Each corner of a toy quadcopter needs a frame that holds its motor and rotor shaft in mesh. Quantity: 400,000 a year, one design for all corners.

Origin: rotor shaft axis, at the height of the supports' tops; x points away from the car's middle, z up.

- Motor: 8 × 20 mm, upright at x −9.75, its face at z 0.8, 1 mm shaft down with a 3.5 mm pinion. It must neither turn nor lift, though cans vary in size.
- Two bushes, 3 mm across and 2 mm long, at z 0 to 2 and 22.7 to 24.7.
- In them a 1.5 mm shaft. It carries a gear of 56 teeth, module 0.3, 17.2 mm across, at z −3.6 to −1.2, with its hub up to z −0.25, and a sleeve from z 24.95 up.
- Supports below: a 3 mm screw post at x −17.4, a 4.7 mm post with a through screw at x −22.5, and rests at x −10.6, y ±3.5. A boss presses down at x −22.5, z 0.8.
- The body offers a 5.1 mm collar from z 18 to 21.5.

Loads: 0.55 N of lift and 8 mN m. Room air; the motor gets warm.

The gear mesh needs 9.75 mm between motor and shaft, so a single moulding holds both. It is PA6, which stands the motor's warmth. Nylon grows a little in room air, and that adds play to the mesh rather than taking it.

A 0.8 mm plate joins a cup for the motor to a 4.4 mm tube for the bushes. The cup's wall is about 0.65 mm thick, and ribs along the tail stiffen the plate.

In the cup, six ribs centre the can. Above them is room for an O-ring of 1 mm cord, squeezed by 22%, which grips cans of slightly different size against turning and lifting.

Each bush is pressed in from its own end and stops on a shoulder. Four fins on the tube measure 5.18 mm and crush into the 5.1 mm collar, so the tall tube is held at top and bottom.

A ring under the plate finds the screw post at −17.4. The tail is clamped between post and boss at −22.5.

CAD program (build123d, mm):

```python
"""Motor carrier. The origin is on the rotor shaft's axis, 31.8 under the supports' tops: z here is the brief's z plus 31.8."""

import math
from build123d import *

WALL = 0.75
NYLON = 0.65
DRAFT = 1
SLIM_DRAFT = 0.6
CLEAR = 1.55
BOSS_D = 3
WELL_D = 3.2
RING_CORD = 1
RING_SQUEEZE = 0.22
ring_seat = lambda d, cord=RING_CORD: d + 2 * cord * (1 - RING_SQUEEZE)
TOWER_STEP = 53.3
COLLAR_D = 5.1
COLLAR_Z = 49.8
MODULE = 0.3
PINION_TEETH = 9
MAIN_TEETH = 56
PRESS = 0.05
centres = lambda pinion, wheel: MODULE * (pinion + wheel) / 2  # the carrier is nylon, whose swelling in room air adds the play
MOTOR_OFF = centres(PINION_TEETH, MAIN_TEETH)
MOTOR_D = 8
SHAFT_D = 1.5
BUSH_D = 3
BUSH_L = 2
CARRIER_Z, CARRIER_T, CUP_TOP, CUP_RIBS, TUBE_TOP, TUBE_D = 31.8, 0.8, 38.8, 6, 56.5, 4.4
CARRIER_TOP, MOTOR_RING_Z = CARRIER_Z + CARRIER_T, CUP_TOP - 0.9
TAIL_SCREW = 22.5
CARRIER_SCREW = 17.4
FIN_D = COLLAR_D + 0.08
CUT = Mode.SUBTRACT


def lean(height, draft=DRAFT):
    return abs(height) * math.tan(math.radians(draft))


def peg(places, d, free, root, mode=Mode.ADD, draft=DRAFT, lead=0):
    """Round bosses or cored holes along z: d across at height free, and wider toward root. lead chamfers a boss's free end or a hole's mouth."""
    way, r0, r1 = math.copysign(1, root - free), d / 2, d / 2 + lean(root - free, draft)
    start = [(r0 - lead, free), (r0, free + way * lead)] if lead and mode == Mode.ADD else [(r0, free)]
    end = [(r1, root - way * lead), (r1 + lead, root)] if lead and mode == CUT else [(r1, root)]
    turned([(0, free), *start, *end, (0, root)], places, mode)


def turned(outline, places=((0, 0),), mode=Mode.ADD):
    """Bodies of revolution about upright axes, from an outline of (radius, z)."""
    body = Solid.revolve(Face(Wire.make_polygon([(r, 0, z) for r, z in outline])), 360, Axis.Z)
    add([body.moved(p if isinstance(p, Location) else Pos(p[0], p[1], 0)) for p in places], mode=mode)


def drafted(sketch, root, free, mode=Mode.ADD, draft=DRAFT):
    """Extrudes a sketch from height root to height free, narrowing on the way."""
    faces = [face.moved(Pos(0, 0, root)) for face in sketch.faces()]
    extrude([face if face.normal_at().Z * (free - root) > 0 else -face for face in faces], amount=abs(free - root), taper=draft, mode=mode)


def block(xs, ys, free, root, mode=Mode.ADD, draft=DRAFT, r=0):
    """A rib, pad or pocket that spans xs and ys at height free, and is wider toward root."""
    more = lean(root - free, draft)
    size = (abs(xs[1] - xs[0]) + 2 * more, abs(ys[1] - ys[0]) + 2 * more)
    with BuildSketch() as plan, Locations((sum(xs) / 2, sum(ys) / 2)):
        RectangleRounded(*size, r + more) if r else Rectangle(*size)
    drafted(plan.sketch, root, free, mode, draft)


def about(middle, size):
    return middle - size / 2, middle + size / 2


def twin(a, ra, b, rb):
    """Two circles and what lies between their tangents."""
    way, side = math.atan2(b[1] - a[1], b[0] - a[0]), math.acos((ra - rb) / math.dist(a, b))
    on = lambda c, r, t: (c[0] + r * math.cos(way + t), c[1] + r * math.sin(way + t))
    with BuildSketch() as plan:
        with BuildLine():
            ThreePointArc(on(a, ra, side), on(a, ra, math.pi), on(a, ra, -side))
            Line(on(a, ra, -side), on(b, rb, -side))
            ThreePointArc(on(b, rb, -side), on(b, rb, 0), on(b, rb, side))
            Line(on(b, rb, side), on(a, ra, side))
        make_face()
    return plan.sketch


motor, wall, tail, seat, cup = (-MOTOR_OFF, 0), NYLON, -TAIL_SCREW - 2.6, CARRIER_TOP + 2.8, ring_seat(MOTOR_D)
ribs = WELL_D / 2 + WALL + 0.1
with BuildSketch() as centring, Locations(motor), PolarLocations(cup / 2 - 0.4, CUP_RIBS):
    Rectangle(1.2, wall + 0.1)
with BuildPart() as fins:
    for spans in ((about(0, 2 * FIN_D), about(0, wall)), (about(0, wall), about(0, 2 * FIN_D))):
        block(*spans, TOWER_STEP, CARRIER_TOP, draft=SLIM_DRAFT)
    turned([(0, CARRIER_TOP), (FIN_D / 2 + 0.3, CARRIER_TOP), (FIN_D / 2, COLLAR_Z), (FIN_D / 2, TOWER_STEP - 0.9), (TUBE_D / 2 - 0.1, TOWER_STEP), (0, TOWER_STEP)], mode=Mode.INTERSECT)
with BuildPart() as carrier:
    with BuildSketch() as plan:
        add(twin(motor, cup / 2 + wall + 0.15, (0, 0), FIN_D / 2 + 0.4))
        with Locations(((tail - MOTOR_OFF) / 2, 0)):
            Rectangle(-tail - MOTOR_OFF, 2 * (ribs + wall) + 0.2)
    drafted(plan.sketch, CARRIER_Z, CARRIER_TOP, draft=0)
    for side in (-1, 1):
        block((tail + 0.1, -MOTOR_OFF - 2.5), (side * ribs, side * (ribs + wall)), CARRIER_TOP + 3.2, CARRIER_TOP, draft=SLIM_DRAFT)
        block(about(-TAIL_SCREW, 5.2), (side * ribs, side * (ribs + wall)), CARRIER_Z - 1.2, CARRIER_Z, draft=0)
    peg([motor], cup + 2 * wall, CUP_TOP, CARRIER_TOP, draft=SLIM_DRAFT)
    peg([(0, 0)], TUBE_D, TUBE_TOP, CARRIER_TOP, draft=SLIM_DRAFT, lead=0.15)
    block((-MOTOR_OFF + MOTOR_D / 2 + 0.3, -TUBE_D / 2 + 0.3), about(0, wall), CUP_TOP, CARRIER_TOP, draft=SLIM_DRAFT)
    add(fins.part)
    peg([(-CARRIER_SCREW, 0)], BOSS_D + 0.1 + 2 * wall, CARRIER_Z - 1, CARRIER_Z)  # a ring that finds the post of its screw
    peg([(-CARRIER_SCREW, 0)], BOSS_D + 0.1, CARRIER_Z, CARRIER_Z - 1, CUT, lead=0.2)
    # The cup's ribs centre the motor; the ring that lies on them holds it against turning and lifting
    peg([motor], cup - 2 * lean(MOTOR_RING_Z - CARRIER_TOP, SLIM_DRAFT), CARRIER_TOP, CUP_TOP, CUT, SLIM_DRAFT, 0.15)
    drafted(centring.sketch, CARRIER_TOP, MOTOR_RING_Z - RING_CORD / 2, draft=SLIM_DRAFT)
    peg([motor], MOTOR_D - PRESS, CARRIER_TOP, seat, CUT, 0)
    peg([motor], MOTOR_D - PRESS, seat, CUP_TOP, CUT)
    # Each bush stops on a shoulder; the gear and the sleeve keep it in
    peg([(0, 0)], SHAFT_D + 0.5, TUBE_TOP, CARRIER_Z, CUT, SLIM_DRAFT)
    peg([(0, 0)], BUSH_D - PRESS, CARRIER_Z + BUSH_L, CARRIER_Z, CUT, 0, 0.15)
    peg([(0, 0)], BUSH_D - PRESS, TUBE_TOP - BUSH_L, TUBE_TOP, CUT, 0, 0.15)
    for x, d in ((-MOTOR_OFF, MODULE * (PINION_TEETH + 2) + 0.7), (-CARRIER_SCREW, CLEAR), (-TAIL_SCREW, CLEAR)):
        peg([(x, 0)], d, CARRIER_Z, CARRIER_TOP, CUT, 0)

result = carrier.part
```
